Background: on a swivel drive, two stop holders are clamped by hand anywhere round a ring slot. This ring forms the slot's outer edge and shows the angle.

Requirements, from the shaft axis and the ring's rear face:
- The slot's inner edge is a Ø62 neck, flush with that face. The outer edge must be Ø80.
- Clamp nuts, 8 high and 22 wide, lie behind the edge from 9.5 mm on and reach out to Ø93.2. Each is pulled back with 24 kN, half of it on this ring, against a holder on the face.
- The ring seats on a Ø130 housing at 20 mm, over a Ø93.95 shoulder 1.5 high. M5 threads are on radius 56.5 at 30°, 90° and so on from the top, with a Ø4 dowel at 180°.
- Holders slide across the whole face. A small stop at the top, radius 47.3, ends their travel.
- A pointer of radius 55 swings 120° each side of the bottom, to be read to 1°.
- Handled daily. 1,500 a year.

Thick 6061-T6 tube is the sensible start for a ring with this much hole: it is turned, drilled and engraved.

The lip is 9.5 mm thick, so the nuts bear where they should. Each nut presses on about 140 mm² of it, and 12 kN gives 86 MPa. The holder sits right opposite, so the lip is squeezed and hardly bent. Behind it the bore opens to Ø94, which makes room for the nuts and centres the ring on its shoulder.

Six M5 screws sit in counterbores 5.3 deep, so their heads lie below the face and the holders pass over them. The stop is an M3 screw whose head does stand up, in a blind thread at the top.

The scale is vee grooves 0.3 deep, one a degree from radius 55 to 58, longer at each 10° and 60°. Around 30° and 90° each side of the bottom, a screw's counterbore would break into 11 marks in a row. Leaving them out would make a blank of 12° each time and miss the reading to 1°. So these 44 marks are short and lie outside the counterbores, whose chamfered mouths reach radius 61.8: they run from 62.2 out over the edge at 63.5. There the eye carries the pointer's line 7 mm across the screw, to marks 1.1 apart. Outside, the ring swells from Ø127 to the housing's Ø130, with blended corners.

CAD program (FreeCAD, mm):

```python
"""Scale ring."""

import math
import FreeCAD as App
import Part
from FreeCAD import Vector

SWIVEL = 240
M3_D, M3_PITCH, M3_CORE = 3, 0.5, 2.5
M5_SEAT_HOLE, M5_SEAT_D, M5_SEAT_DEPTH = 5.5, 10, 5.3  # clearance hole and counterbore of a cap screw
DRILL_POINT, MOUTH = 140, 0.3  # point angle, and the chamfer of a hole's mouth
DOWEL_SLIP = 4.1
DOWEL_HOLE = 6
DRUM_D = 130
RING_L = 20
RING_FACE_D, RING_CONE, RING_BLEND, RING_REBATE_D, RING_REBATE = 127, (8.5, 15), 12, 126, 3
SLOT_OUT_D = 80
LIP = 9.5
NUT_ROOM_OUT_D = 94
RING_SCREW_R = 56.5
RING_SCREW_ANGLES = range(30, 360, 60)
RING_DOWEL_ANGLE = 180
LIMIT_R, LIMIT_L = 47.3, 5
TICK_DEPTH, TICK_ANGLE = 0.3, 60
TICK_FINE, TICK_TEN, TICK_SIXTY = (55, 58), (53.5, 58), (54, 60.5)  # radii
TICK_SHORT = (62.2, RING_FACE_D / 2)  # outside a screw's counterbore, and out over the edge
# corners: diameter, z, chamfer, radius of a round
RING_OUT = [(RING_FACE_D, 0, 0.4), (RING_FACE_D, RING_CONE[0], 0, RING_BLEND), (DRUM_D, RING_CONE[1], 0, RING_BLEND),
            (DRUM_D, RING_L - RING_REBATE, 0.3), (RING_REBATE_D, RING_L - RING_REBATE), (RING_REBATE_D, RING_L, 0.3)]
RING_IN = [(SLOT_OUT_D, 0, 0.3), (SLOT_OUT_D, LIP, 0.3), (NUT_ROOM_OUT_D, LIP), (NUT_ROOM_OUT_D, RING_L, 0.5)]


def polar(r, angle):
    """A place on a bolt circle; the angle counts from the top."""
    return r * math.sin(math.radians(angle)), r * math.cos(math.radians(angle))


def contour(corners):
    """(radius, z) points of a turned contour with its chamfers, and (radius, z, r) at a round corner; it starts and ends on a face."""
    plain = [Vector(c[0] / 2, 0, c[1]) for c in corners]
    points = []
    for k, corner in enumerate(corners):
        leg = corner[2] if len(corner) > 2 else 0
        if not leg:
            points.append((plain[k].x, plain[k].z, *corner[3:]))
            continue
        for near in (plain[k - 1], plain[(k + 1) % len(plain)]):
            p = plain[k] + (near - plain[k]).normalize() * leg
            points.append((p.x, p.z))
    return points


def outer(corners):
    """Points of an outside contour, from the axis at the rear to the axis at the front."""
    return contour([(0, corners[0][1]), *corners, (0, corners[-1][1])])


def inner(corners):
    """Points of a bore's contour, between its two end faces."""
    return contour([(4 * DRUM_D, corners[0][1]), *corners, (4 * DRUM_D, corners[-1][1])])[1:-1]


def spun(points):
    """The solid that a closed (radius, z) outline sweeps about Z."""
    corners = [Vector(p[0], 0, p[1]) for p in points]
    edges = []
    start = corners[0]
    for k in range(1, len(corners)):
        corner = corners[k]
        if len(points[k]) < 3:
            edges.append(Part.LineSegment(start, corner).toShape())
            start = corner
            continue
        r = points[k][2]
        back = (corners[k - 1] - corner).normalize()
        ahead = (corners[(k + 1) % len(corners)] - corner).normalize()
        half = back.getAngle(ahead) / 2
        leg = r / math.tan(half)
        first, last = corner + back * leg, corner + ahead * leg
        middle = corner + (back + ahead).normalize() * (r / math.sin(half) - r)
        edges.append(Part.LineSegment(start, first).toShape())
        edges.append(Part.Arc(first, middle, last).toShape())
        start = last
    edges.append(Part.LineSegment(start, corners[0]).toShape())
    section = Part.Face(Part.Wire(edges))
    return section.revolve(Vector(0, 0, 0), Vector(0, 0, 1), 360)


def room(corners):
    """What a bore takes away."""
    return spun([(0, corners[0][1]), *inner(corners), (0, corners[-1][1])])


def point(d):
    """Length of a drill's point."""
    return d / 2 / math.tan(math.radians(DRILL_POINT / 2))


def drilled(d, depth, mouth):
    """A blind hole from z = 0 downward."""
    return spun([(0, 1), (d / 2 + mouth, 1), (d / 2 + mouth, 0), (d / 2, -mouth), (d / 2, -depth), (0, -depth - point(d))])


def core_depth(pitch, depth):
    return depth + 3 * pitch


def tapped(d, pitch, core, depth):
    """A blind tapped hole from z = 0 downward."""
    drill = core_depth(pitch, depth)
    return spun([(0, 1), (d / 2, 1), (d / 2, -depth), (core / 2, -depth), (core / 2, -drill), (0, -drill - point(core))])


def screw_seat():
    """A cap screw's through hole and counterbore from z = 0 downward."""
    hole, r = M5_SEAT_HOLE / 2, M5_SEAT_D / 2
    return spun([(0, 1), (r + MOUTH, 1), (r + MOUTH, 0), (r, -MOUTH), (r, -M5_SEAT_DEPTH),
                 (hole, -M5_SEAT_DEPTH), (hole, -RING_L - 1), (0, -RING_L - 1)])


def on_face(shape, spot, z, way):
    """A hole's shape at (x, y) on the end face at z that looks forward (1) or back (-1)."""
    turn = App.Rotation(Vector(1, 0, 0), 0 if way > 0 else 180)
    return shape.transformed(App.Placement(Vector(spot[0], spot[1], z), turn).toMatrix())


def ticks():
    """Angle from the top, and inner and outer radius, of each degree of the scale; short ones pass outside the screws."""
    clear = math.degrees(math.asin(M5_SEAT_D / 2 / RING_SCREW_R)) + 0.5
    marks = range(180 - SWIVEL // 2, 181 + SWIVEL // 2)
    return [(a, *(TICK_SHORT if any(abs(a - s) <= clear for s in RING_SCREW_ANGLES)
                  else TICK_SIXTY if a % 60 == 0 else TICK_TEN if a % 10 == 0 else TICK_FINE)) for a in marks]


def tick(inside, outside):
    """The vee groove of one tick, on a face at z = 0 that looks back."""
    half = TICK_DEPTH * math.tan(math.radians(TICK_ANGLE / 2))
    start, end = inside - half, outside + half
    section = Part.makePolygon([Vector(-half, start, 0), Vector(half, start, 0), Vector(0, start, TICK_DEPTH), Vector(-half, start, 0)])
    vee = Part.Face(section).extrude(Vector(0, end - start, 0))
    side = Part.makePolygon([Vector(-1, start, 0), Vector(-1, end, 0), Vector(-1, outside, TICK_DEPTH),
                             Vector(-1, inside, TICK_DEPTH), Vector(-1, start, 0)])
    return vee.common(Part.Face(side).extrude(Vector(2, 0, 0)))


RING_SCREWS = [polar(RING_SCREW_R, a) for a in RING_SCREW_ANGLES]
RING_DOWEL = polar(RING_SCREW_R, RING_DOWEL_ANGLE)

vees = {span: tick(*span) for span in (TICK_FINE, TICK_TEN, TICK_SIXTY, TICK_SHORT)}
scale_marks = [vees[inside, outside].rotated(Vector(0, 0, 0), Vector(0, 0, 1), -a) for a, inside, outside in ticks()]

ring = spun(outer(RING_OUT)).cut(room(RING_IN))
seat = screw_seat()
holes = [on_face(seat, spot, 0, -1) for spot in RING_SCREWS]
holes.append(on_face(tapped(M3_D, M3_PITCH, M3_CORE, LIMIT_L + 1), (0, LIMIT_R), 0, -1))
holes.append(on_face(drilled(DOWEL_SLIP, DOWEL_HOLE, MOUTH), RING_DOWEL, RING_L, 1))
ring = ring.cut(holes)
ring = ring.cut(scale_marks)

result = ring
Part.show(result)
```
